This part closes the wheel chamber of a right-angle gear reducer and carries one output bearing. Datum: the housing's joint face on the output axis, plus outwards.

- Housing: bore 160, 19 deep, with a lead-in for an O-ring; M8 threads at (±80, ±42), M12 threads at (±60, ±74).
- Taper bearing cup: 68 outside, back face at +2. It must slide, and a shim of about 1 mm goes behind it.
- Shaft seal 40 x 62 x 8, outboard of the bearing.
- A mounting plate with a 44 bore lies flat at +21; its M12 screws pass through to the housing.
- Inside, a gear turns: 155 across up to -32, and 66 across up to -17.
- Bearing load at peak: 9 kN radial, 6 kN outward.
- Oil at up to 90 °C. The cover must come off without prying.
- 2,000 a year.

The cover has to centre a bearing, seal oil and pass the plate's clamping force, all within 21 mm outside the joint. Grey iron, sand-cast, gives that stiffness and allows a deep hub; both sides are then turned.

A spigot 10 mm long with 0.1 mm of play centres it in the 160 bore, and carries a groove for a 2.5 mm O-ring. The hub reaches 16 mm inwards, so the cup sits in a plain 68 bore. This ends in a shoulder at +3: the cup's back at +2 plus 1 mm of shim. Around the hub the casting is hollowed to a 10 mm web.

Four M8 screws take the 6 kN thrust, 1.5 kN each. Their heads sit in counterbores 10 mm deep, so the plate lies flat. Four 13.5 mm holes pass the M12 screws. The face round the seal stands 1 mm back from the plate. Two M8 jacking threads push the cover off its O-ring.

The part in FreeCAD (millimetres):

```python
"""Output cover."""

import math
import FreeCAD as App
import Part
from FreeCAD import Vector

LID_PLAY = 0.1  # play of a centring spigot: turned to milled
LEAD = 0.5  # lead-in chamfer
CLEAR = {3: 3.4, 4: 4.5, 5: 5.5, 6: 6.6, 8: 9.0, 10: 11.0, 12: 13.5}
SAND_STOCK = 2.5
SAND_DRAFT = 1.5
DRUM_R = 89
DRUM_FAR = 64
SIDE = 85
FOOT_AT, FOOT_R = (60, 74), 15
LID_SCREW_AT, LID_LUG_R, LID_PILOT_D, LID_PILOT_L = (80, 42), 12, 160, 10
LID_GROOVE = (3.5, 3.4, 2.0)
LID_JACKS = [(70.5, 57.5), (-70.5, -57.5)]  # M8, to push the cover off
OUTPUT_BEARING, OUTPUT_BEARING_AT, OUTPUT_SEAL = (40, 68, 19, 14.5), 47, (40, 62, 8)  # 32008
SHIM = (55.1, 67.9, 1)  # DIN 988, behind the sliding cups; picked by thickness to set backlash and preload


def polar(r, degrees):
    return r * math.cos(math.radians(degrees)), r * math.sin(math.radians(degrees))


def corners(at):
    return [(at[0], at[1]), (-at[0], at[1]), (-at[0], -at[1]), (at[0], -at[1])]


def revolved(points):
    """A closed (radius, z) outline revolved about Z."""
    section = Part.makePolygon([Vector(r, 0, z) for r, z in [*points, points[0]]])
    return Part.Face(section).revolve(Vector(0, 0, 0), Vector(0, 0, 1), 360)


def turned(outer):
    return revolved(outer + [(0, outer[-1][1]), (0, outer[0][1])])


def turn_off(line, air):
    """What lies between a turned line and the level z = air."""
    return revolved([*line, (line[-1][0], air), (line[0][0], air)])


def groove(r0, r1, z0, z1):
    return revolved([(r0, z0), (r1, z0), (r1, z1), (r0, z1)])


def drilled(at, d, depth):
    """A hole from the outside of the cover down."""
    return Part.makeCylinder(d / 2, depth, Vector(at[0], at[1], LID_T - depth))


def seam_groove(d, z, way, size):
    start, width, depth = size
    return d / 2 - depth, d / 2 + 0.5, *sorted((z + way * start, z + way * (start + width)))


def spigot_line(d, z, way, length, inner, outer, play):
    """The turned line over a spigot's end and side to the joint face at z."""
    r, tip = (d - play) / 2, z + way * length
    return [(inner, tip), (r - LEAD, tip), (r, tip - way * LEAD), (r, z), (outer, z)]


def bore_line(z, way, *steps):
    """The turned line into a mouth at z, down steps (diameter, to z); the last is only where the floor ends."""
    line = []
    for (d, floor), (next_d, _) in zip(steps, steps[1:]):
        c = min(LEAD, 0.3 * (line[-1][0] * 2 - d)) if line else LEAD
        line += [(d / 2 + c, z), (d / 2, z - way * c), (d / 2, floor)]
        z = floor
    return line + [(steps[-1][0] / 2, z)]


CUP_BACK = OUTPUT_BEARING_AT + OUTPUT_BEARING[2]
CUP_FLOOR = CUP_BACK + SHIM[2]
FEET, LID_SCREWS = corners(FOOT_AT), corners(LID_SCREW_AT)
HUB_D, HUB_INSIDE, HUB_THROUGH = 90, OUTPUT_BEARING_AT - 1, 59


def drum_outline(z, inset=0, blend=5):
    """The wheel chamber with a lug at each corner for a foot screw and a cover screw."""
    drum, foot_r, screw_r = DRUM_R - inset, FOOT_R - inset, LID_LUG_R - inset
    centre, foot, screw = Vector(0, 0, 0), Vector(*FOOT_AT, 0), Vector(*LID_SCREW_AT, 0)

    def blend_centre(lug, r, way):
        reach = drum + blend
        turn = math.acos((reach**2 + lug.Length**2 - (r + blend)**2) / (2 * reach * lug.Length))
        return Vector(*polar(reach, math.degrees(math.atan2(lug.y, lug.x) + way * turn)), 0)

    def on_circle(c, r, towards):
        return c + (towards - c).normalize() * r

    # the common tangent on the outside of the two lug circles
    link = screw - foot
    spread = math.acos((foot_r - screw_r) / link.Length)
    out = Vector(*polar(1, math.degrees(math.atan2(link.y, link.x) + spread)), 0)

    # one corner, counterclockwise: the ends of its edges with a point between them
    b0, b1 = blend_centre(screw, screw_r, -1), blend_centre(foot, foot_r, 1)
    p0, p1 = on_circle(centre, drum, b0), on_circle(screw, screw_r, b0)
    p2, p3 = screw + out * screw_r, foot + out * foot_r
    p4, p5 = on_circle(foot, foot_r, b1), on_circle(centre, drum, b1)
    corner = [
        p0, on_circle(b0, blend, (p0 + p1) * 0.5),
        p1, on_circle(screw, screw_r, (p1 + p2) * 0.5),
        p2, (p2 + p3) * 0.5,
        p3, on_circle(foot, foot_r, (p3 + p4) * 0.5),
        p4, on_circle(b1, blend, (p4 + p5) * 0.5),
        p5,
    ]

    # four corners, each followed by an arc of the drum
    points = []
    for sx, sy, middle in [(1, 1, (0, drum)), (-1, 1, (-drum, 0)), (-1, -1, (0, -drum)), (1, -1, (drum, 0))]:
        side = corner if sx * sy > 0 else corner[::-1]
        points += [Vector(sx * p.x, sy * p.y, z) for p in side] + [Vector(*middle, z)]
    points.append(points[0])

    edges = []
    for i in range(0, len(points) - 1, 2):
        a, middle, b = points[i:i + 3]
        straight = i % 12 == 4
        edges.append((Part.LineSegment(a, b) if straight else Part.Arc(a, middle, b)).toShape())
    return Part.Wire(edges)


LID_T, LID_WEB, LID_SCREW_SEAT = SIDE - DRUM_FAR, 10, 11
LID_HUB_END, LID_CUP_BACK = HUB_INSIDE + 2 - DRUM_FAR, CUP_FLOOR - DRUM_FAR
LID_REACH = math.hypot(*FOOT_AT) + FOOT_R + 3
LID_INSIDE = spigot_line(LID_PILOT_D, 0, -1, LID_PILOT_L, 68, LID_REACH, LID_PLAY)
LID_BEARING_BORE = [(HUB_D / 2, LID_HUB_END)] + bore_line(LID_HUB_END, -1, (OUTPUT_BEARING[1], LID_CUP_BACK), (HUB_THROUGH, LID_T - OUTPUT_SEAL[2]), (HUB_THROUGH - 8, 0))
LID_OUTSIDE = [(LID_REACH, LID_T), (HUB_D / 2 + 8, LID_T), (HUB_D / 2 + 7, LID_T - 1)] + bore_line(LID_T - 1, 1, (OUTPUT_SEAL[1], LID_T - 1 - OUTPUT_SEAL[2]), (HUB_THROUGH - 8, 0))
LID_SEAM_GROOVE = seam_groove(LID_PILOT_D, 0, -1, LID_GROOVE)


def output_cover_casting():
    s = SAND_STOCK
    draft = (LID_T + 2 * s) * math.tan(math.radians(SAND_DRAFT))
    body = Part.makeLoft([drum_outline(-s, 1 + draft, 5 + draft), drum_outline(LID_T + s, 1)], True, True)
    spigot = revolved([(0, -s), (LID_PILOT_D / 2 + s + 0.5, -s), (LID_PILOT_D / 2 + s, -LID_PILOT_L - s), (0, -LID_PILOT_L - s)])
    hub = Part.makeCylinder(HUB_D / 2 + 2, s - LID_HUB_END, Vector(0, 0, LID_HUB_END - s))
    casting = body.multiFuse([spigot, hub]).removeSplitter()

    pocket = revolved([(45, LID_T - LID_WEB), (70, LID_T - LID_WEB), (72, -28), (43, -28)])
    pocket = pocket.makeFillet(4, [e for e in pocket.Edges if e.BoundBox.ZMin > LID_T - LID_WEB - 0.01])
    bore, through = OUTPUT_BEARING[1] / 2 - s, HUB_THROUGH / 2 - s
    core = turned([(bore, LID_HUB_END - s), (bore - 0.7, LID_CUP_BACK - s), (through, LID_CUP_BACK - s), (through - 0.8, LID_T + s)])
    return casting.cut(pocket).cut(core)


cover = output_cover_casting()
cover = cover.cut(turn_off(LID_INSIDE, -40))
cover = cover.cut(turn_off(LID_BEARING_BORE, -40))
cover = cover.cut(turn_off(LID_OUTSIDE, LID_T + 10))
cover = cover.cut(groove(*LID_SEAM_GROOVE))
for at in FEET:
    cover = cover.cut(drilled(at, CLEAR[12], LID_T))
for at in LID_SCREWS:
    cover = cover.cut(drilled(at, CLEAR[8], LID_T))
    cover = cover.cut(drilled(at, 15, LID_T - LID_SCREW_SEAT))
for at in LID_JACKS:
    cover = cover.cut(drilled(at, 8, LID_T))

result = cover.removeSplitter()
Part.show(result)
```
